This lever turns an air chamber's push into clamp force inside a truck brake. The rod gives 11 kN over 65 mm; a block ahead of the lever must move 4.2 mm. The lever swings 25 degrees to each side of upright.

Datum is its axis: x toward the disc, y along the axis, z up.
- Two half-shell needle bearings behind it, 40 mm bore, 27 mm long, centred at y = ±31. End walls at y = ±45.3.
- The block is pushed by two bought rollers, 22 x 32 mm, in liners 1 mm thick and 31 mm long.
- The rod has an R8 tip and is 16 mm thick. It runs about 73 mm above the axis, through a housing slot 28.6 mm wide.
- A fixed 14 mm rod runs along x through the lever's middle, 5 mm above the axis.
- A fixed 8 mm pin runs along x under that rod, 16 mm below the axis.
- At rest the lever leans on a wall 27 mm behind the axis.
- A 5 mm drive pin sits at x = 10, z = -11.5, and stands 6 mm beyond y = 45.

It runs in grease; 200,000 a year.

The swing sets both arms: 65 / (2 sin 25°) = 77 mm for the rod's cup, and 4.2 / (2 sin 25°) = 5 mm for the rollers. The ratio is 15.4, so the rollers push with 169 kN and their liners see 124 MPa.

Needles run straight on the journals, so the lever is forged in 16MnCr5, case hardened to 60 HRC and ground on journals and roller seats. The hub is cut flat 4 mm ahead of the axis. The rollers stand out of this flat, yet their 24 mm seats wrap past the roller's middle, so they can only leave endwise, where the housing's walls stop them.

A fork with a 16 mm gap, open below, straddles the fixed rod and the pin under it. The arm narrows to 25 mm for the housing slot, and its back is sloped to lie flat on the rest wall. The cup's flank opens at 30 degrees, so the rod can lean through the whole swing. A 6 mm ear at one end holds the drive pin.

CAD program (CadQuery, mm):

```python
"""Lever."""

from math import atan2, cos, radians, sin, tan
import cadquery as cq

REAR_X = -184.5
PIVOT_X, ARM, ECCENTRIC, SWING = -157.5, 77, 5, 25
JOURNAL_R = 20
CHEEK_Y = 17
HUB_Y = 45
FLAT_X = 4
ROLLER_D, ROLLER_L, CUP_R = 22, 32, 8  # the cup takes the R8 tip of the chamber's rod
CUP_FLARE, CUP_LIP = SWING + 5, 2  # its mouth lets the rod lean through the whole swing
ROLLER_SEAT = ROLLER_D + 2
DOWEL_D = 5
DRIVE_X = 10
DRIVE_Z = -11.5
CRANK_T = 6
CRANK = [(FLAT_X, -7), (12, -7), (14.5, -9.5), (14.5, -JOURNAL_R)]


def outline(points):
    """A sketch through the points; a third number is that corner's own radius."""
    wire = cq.Wire.makePolygon([cq.Vector(p[0], p[1], 0) for p in points], close=True)
    sketch = cq.Sketch().face(wire)
    for u, v, *own in points:
        if own:
            sketch = sketch.vertices(cq.selectors.NearestToPointSelector((u, v, 0))).fillet(own[0]).reset()
    return sketch


def arm_plan(x, inset):
    """The (y, z) outline of the arm at x, drawn in by the inset."""
    lean = atan2(CHEEK_Y - 0.5 - 12.5, 52 - 30)
    run = 40 * tan(lean / 2)
    width, tip = CHEEK_Y - 0.5 - inset, 12.5 - inset
    shoulder = [
        (CHEEK_Y - 0.5 - 40 + (40 - inset) * cos(a), 30 - run + (40 - inset) * sin(a))
        for a in (0, lean / 2, lean)
    ]
    neck = [
        (12.5 + 40 - (40 + inset) * cos(a), 52 + run - (40 + inset) * sin(a))
        for a in (lean, lean / 2, 0)
    ]
    left_shoulder = [(-y, z) for y, z in reversed(shoulder)]
    left_neck = [(-y, z) for y, z in reversed(neck)]
    return (
        cq.Workplane("YZ", origin=(x, 0, 0))
        .moveTo(-width, -22 + inset)
        .lineTo(width, -22 + inset)
        .lineTo(*shoulder[0])
        .threePointArc(shoulder[1], shoulder[2])
        .lineTo(*neck[0])
        .threePointArc(neck[1], neck[2])
        .lineTo(tip, ARM)
        .threePointArc((0, ARM + tip), (-tip, ARM))
        .lineTo(*left_neck[0])
        .threePointArc(left_neck[1], left_neck[2])
        .lineTo(*left_shoulder[0])
        .threePointArc(left_shoulder[1], left_shoulder[2])
        .close()
        .val()
    )


def gap_plan(x, inset):
    """The (y, z) outline of the fork's gap at x, drawn in by the inset."""
    width, top, r = 8 - inset, 24 - inset, 7.5 - inset
    bend = r * (1 - cos(radians(45)))
    return (
        cq.Workplane("YZ", origin=(x, 0, 0))
        .moveTo(-width, -30 + inset)
        .lineTo(width, -30 + inset)
        .lineTo(width, top - r)
        .threePointArc((width - bend, top - bend), (width - r, top))
        .lineTo(r - width, top)
        .threePointArc((bend - width, top - bend), (-width, top - r))
        .close()
        .val()
    )


def drafted(plan, x, draft):
    """A plan drawn from the parting at x = 0 to x, with draft."""
    inset = abs(x) * tan(radians(draft))
    return cq.Workplane(obj=cq.Solid.makeLoft([plan(0, 0), plan(x, inset)], True))


def lever_arm():
    """The forked arm as forged: z up the arm, y along the pivot, x toward the disc."""
    back = lambda z: (REAR_X - PIVOT_X + z * sin(radians(SWING))) / cos(radians(SWING))  # lies on the rear wall at rest
    side = outline([
        (FLAT_X, -23), (FLAT_X, 32, 40), (8.5, 55, 30), (18, 68, 10), (18, 84, 6), (10, 92),
        (-CUP_LIP, 92), (-CUP_LIP, 59.5, 20), (back(17), 17, 10), (-21.5, -4, 20), (-12, -19, 20), (0, -23),
    ])
    profile = cq.Workplane("XZ", origin=(0, CHEEK_Y, 0)).placeSketch(side).extrude(2 * CHEEK_Y)

    end = radians(90 - CUP_FLARE)
    rim = (CUP_R * cos(end), CUP_R * sin(end))
    mouth = (rim[0] - (CUP_R + 1) * sin(end), rim[1] + (CUP_R + 1) * cos(end))
    cup = (
        cq.Workplane("XY", origin=(0, 0, ARM))
        .moveTo(CUP_R, 0)
        .threePointArc((CUP_R * cos(end / 2), CUP_R * sin(end / 2)), rim)
        .lineTo(*mouth)
        .lineTo(mouth[0], 0)
        .close()
        .revolve(360, (0, 0, 0), (1, 0, 0))
    )
    return drafted(arm_plan, 19, 5).union(drafted(arm_plan, -23, 5)).intersect(profile).cut(cup)


def lever_fork():
    """The gap in which the centre rod lies."""
    return drafted(gap_plan, 25, -5).union(drafted(gap_plan, -25, -5))


journal = (
    cq.Workplane("XZ", origin=(0, HUB_Y, 0))
    .circle(JOURNAL_R)
    .extrude(2 * HUB_Y)
    .union(cq.Workplane("XZ", origin=(0, CHEEK_Y, 0)).circle(JOURNAL_R + 1.5).extrude(2 * CHEEK_Y))
    .cut(cq.Workplane("YZ", origin=(FLAT_X, 0, 0)).rect(4 * HUB_Y, 4 * JOURNAL_R).extrude(2 * JOURNAL_R))
)
crank = (
    cq.Workplane("XZ", origin=(0, HUB_Y, 0))
    .polyline([*CRANK, (FLAT_X, -JOURNAL_R)])
    .close()
    .extrude(CRANK_T)
    .intersect(cq.Workplane("XZ", origin=(0, HUB_Y, 0)).circle(JOURNAL_R).extrude(CRANK_T))
)
lever = journal.union(crank).union(lever_arm()).cut(lever_fork())

for side in (1, -1):
    seat = (
        cq.Workplane("XZ", origin=(0, side * HUB_Y + ROLLER_L, ECCENTRIC))
        .circle(ROLLER_SEAT / 2)
        .extrude(2 * ROLLER_L)
    )
    lever = lever.cut(seat)

dowel = (
    cq.Workplane("XZ", origin=(DRIVE_X, HUB_Y + CRANK_T, DRIVE_Z))
    .circle(DOWEL_D / 2)
    .extrude(2 * CRANK_T)
)
lever = lever.cut(dowel)

result = lever
```
